Datum: centre of the underside, z up; mm.
- Spreads 200 W (242 W at high mains) from a flat mat below into a removable 146 × 95 block above. It is also the watertight floor of the bay round that block.
- Above: M3 × 35 block screw at (12.5, 0), reaching 4.5 into the plate; two pressed 4 × 22 dowels at (−37.5, 0) and (62.5, 0), which must stand higher than the probe.
- Below: four ceramic posts with M3 studs 5 long at (±64, ±38); six M3 clamp screws at x 0 and ±45, y ±33, reaching 5.2 in; M4 cut-out stud, 5 long, at (30, 0); M4 earth screw, reaching 4.7 in, at (57, −19).
- Temperature probe on an M5 body at (−12.5, 0), sealed by a washer underneath; tip at z 22, inside the block.
- Round the edge: a rubber tongue 3 thick, centred at z 4.25, reaching 2 inside the outline; it must seal.
- Up to 150 °C in a fault.
- One per heater, 1,500 a year.

Liquid must not pass, so every hole except the probe's is blind. That settles the thickness. The deepest drilling, for the dowels, goes 8.6 mm in, and a 10 mm plate leaves 1.4 mm beyond it. The same 10 mm carries heat across the places where fittings interrupt the mat.

I mill it from 6061 aluminium to the block's own outline, 146 × 95 mm. The seat is faced last, because a flat joint passes the heat.

- Blind threads are 6.2 mm long, enough for every stud and screw listed.
- Dowel bores are 3.97 mm for a press fit and 6.5 deep, so 15.5 mm stands out. The probe stands 12, so the block meets the dowels first.
- A groove 2.5 mm wide and 3 deep runs round the edge. It pinches the 3 mm tongue by 0.5 mm, which seals without glue.

The model, in CadQuery:

```python
"""Heater plate."""

from math import radians, tan
import cadquery as cq

BLOCK = (146, 95)
BLOCK_R = 2
PITCH = 12.5
SCREW_AT = (PITCH, 0)
PLATE_T, TAP_L, DRILL_L = 10, 6.2, 7.5
PITCHES = {3: 0.5, 4: 0.7, 5: 0.8}
DOWELS = [(-3 * PITCH, 0), (5 * PITCH, 0)]
DOWEL_D = 4
DOWEL_BORE = 3.97
DOWEL_IN = 6.5
SENSOR_AT = (-PITCH, 0)
SENSOR_D = 5
CUTOUT_AT = (30, 0)
EARTH_AT = (57, -19)
STANDOFFS = [(x, y) for x in (-64, 64) for y in (-38, 38)]
CLAMP_SCREWS = [(x, y) for x in (-45, 0, 45) for y in (-33, 33)]
GROOVE_UP, GROOVE_W, GROOVE_IN = 3, 2.5, 3  # in the plate's edge; it pinches the rubber tongue


def round_block(out, height):
    """The block's outline, grown by out and extruded to height."""
    return (
        cq.Workplane("XY")
        .rect(BLOCK[0] + 2 * out, BLOCK[1] + 2 * out)
        .extrude(height)
        .edges("|Z")
        .fillet(BLOCK_R + max(out, 0))
    )


def revolved(*outline):
    """A round body from its half section, as (radius, z)."""
    return cq.Workplane("XZ").polyline(outline).close().revolve(360, (0, 0, 0), (0, 1, 0))


def point_of(d):
    """The length of a 118 degree drill's point."""
    return d / 2 / tan(radians(59))


def stepped(d, length, core, depth):
    """A hole that is drilled to depth, and tapped or reamed to length, going up from z = 0."""
    return revolved((0, 0), (d / 2, 0), (d / 2, length), (core / 2, length), (core / 2, depth), (0, depth + point_of(core)))


def from_top(hole):
    """The hole turned over, going down from the plate's top."""
    return hole.rotate((0, 0, 0), (1, 0, 0), 180).translate((0, 0, PLATE_T))


m3, m4 = (stepped(d, TAP_L, d - PITCHES[d], DRILL_L) for d in (3, 4))
dowel = stepped(DOWEL_BORE, DOWEL_IN, DOWEL_D - 0.2, DRILL_L)
groove = round_block(1, GROOVE_W).cut(round_block(-GROOVE_IN, GROOVE_W)).translate((0, 0, GROOVE_UP))

plate = (
    round_block(0, PLATE_T)
    .moveTo(*SENSOR_AT)
    .circle(SENSOR_D / 2)
    .cutBlind(PLATE_T)
    .cut(groove)
)
for places, hole in (
    (STANDOFFS + CLAMP_SCREWS, m3),
    ([CUTOUT_AT, EARTH_AT], m4),
    ([SCREW_AT], from_top(m3)),
    (DOWELS, from_top(dowel)),
):
    for x, y in places:
        plate = plate.cut(hole.translate((x, y, 0)))

result = plate
```
